At the foot of a hot exhaust valve, a bearing holder stands on the barrel's underside and must let water run out. Distances are from the gas axis downward: the barrel's 73.1 mm bore is crossed by a 19 mm hole with a flat 26 mm seat at 38.2 mm, and the inner end of a bought graphite-filled bush, 8 x 16 x 10 mm and 16.05 mm outside for its press fit, must lie at that level. The shaft, 15 mm at its thickest, goes in through the holder from below after the holder is welded on, and the bush follows and must then stay in without any more welding; it carries up to 200 N sideways at up to 600 °C. There is free room down to 70 mm, and 3,000 are needed a year.

The order of fitting decides the shape: shaft first, bush second, both from below. The nose therefore has a 15.2 mm throat, which passes the 15 mm shaft and still leaves a ledge 0.4 mm wide under the 16 mm bush. The ledge lies at 38.2 mm and sets the bush's depth.

The press fit alone could let go in the heat. A rim 0.8 mm thick and 1.9 mm high stands round the mouth and is rolled in 1.2 mm over the bush once it is home. It leaves a 13.6 mm opening, so water doesn't collect under the shaft.

The piece is turned from 304, which welds well and is ductile enough for the rim. Its 18.95 mm nose centres it in the barrel's hole, and its 22 mm body stands on the flat seat. Seat, shoulder and nose are cut in one set-up, so the bush stands square.

CAD program (FreeCAD, mm):

```python
"""Lower cup, drawn with its rim already rolled in.

It is turned with the rim standing straight, 1.9 mm high round a 16 mm bore, so that shaft and bush can go in.
z = 0 is the nose's inner end, 36.7 mm below the gas axis, and +z points down.
"""

import FreeCAD as App
import Part
from FreeCAD import Vector

SPINE_D = 15
BUSH_D = 16
BUSH_L = 10
CUP_D = 22
CUP_SPIGOT_D = 19
CUP_NOSE = 1.5
CUP_THROAT = SPINE_D + 0.2
CURL_T, CURL_IN = 0.8, 1.2  # the lower cup's rim is rolled in under its bush, and it stays open to drain


def ring(r_out, r_in, z, h):
    base = Vector(0, 0, z)
    return Part.makeCylinder(r_out, h, base).cut(Part.makeCylinder(r_in, h, base))


nose = ring((CUP_SPIGOT_D - 0.05) / 2, CUP_THROAT / 2, 0, CUP_NOSE)
body = ring(CUP_D / 2, BUSH_D / 2, CUP_NOSE, BUSH_L)
rim = ring(BUSH_D / 2 + CURL_T, BUSH_D / 2 - CURL_IN, CUP_NOSE + BUSH_L, CURL_T)

cup = nose.multiFuse([body, rim]).removeSplitter()

result = cup
Part.show(result)
```
